Each of these carries a bracket for a tracked vehicle's outer guard plate, reaching from the hull's 6 mm steel wall straight out through the inside of the track loop, between moving arms and springs that leave a passage 36 mm in diameter. The bracket's inner face lies 162 mm from the wall's outer face and is held by one countersunk M8 screw that enters 12 mm; when the guard catches on a stone, the outer end takes 300 N across and 27 N m of twist. It lives in mud and water, the hull behind the wall must stay sealed, and 360 are made a year.

The post is a cantilever, so its root is bent hardest, but the joint at its outer end decides its size. Round bar of 25 mm in S355 sees 300 × 162 / 1534 = 32 MPa in bending and 27 000 / 3068 = 9 MPa in twist at the wall. It leaves 5.5 mm of air all round in the passage.

It is welded on, as a screw through the wall would need its own seal. A 16 mm spigot, 5 mm long, drops into a hole in the wall and places the post without measuring. The spigot ends 1 mm short of the wall's inner face, which leaves a recess for a seal weld.

The outer end is faced at 162 mm and has an M10 thread 15 mm deep, 3 mm more than the screw needs. Everything is turned from bar in two short set-ups.

Only friction under the one screw holds the twist at the outer end. The brief's M8 countersunk screw, in class 10.9, clamps with about 19 kN. On the face of an 18 mm bar that would hold 19 000 × 0.15 × 0.0067 = 19 N m of the 27, so the bracket could turn and work the screw loose; on a 25 mm face it would still hold only 25 N m. So the bar is 25 mm and the screw is M10, class 10.9: 30 000 × 0.15 × 0.0091 = 41 N m. The bracket's designer is asked to change its M8 hole to 11 mm, countersunk at 90° to 23 mm, and its screw to M10 × 20, which still enters 12 mm.

CAD program (CadQuery, mm):

```python
"""Hanger post."""

import cadquery as cq

tub_x = 245
track_x = 329
track_w = 148
plate_x = track_x + track_w / 2 + 12
hanger_post_d = 25  # its end face holds the bracket's twist by friction
hanger_t = 8
spigot = (16, 5)

standoff_len = plate_x - tub_x

# A post that is welded on the wall, whose outside is z = 0
post = (
    cq.Workplane("XY")
    .circle(hanger_post_d / 2)
    .extrude(standoff_len - hanger_t)
)

# Blind thread, chamfered at its mouth like the post's rim
post = (
    post.faces(">Z")
    .workplane()
    .hole(10, 15)
    .faces(">Z")
    .edges()
    .chamfer(0.5)
)

# Spigot
result = (
    post.faces("<Z")
    .workplane()
    .circle(spigot[0] / 2)
    .extrude(spigot[1])
    .faces("<Z")
    .edges()
    .chamfer(0.5)
)
```
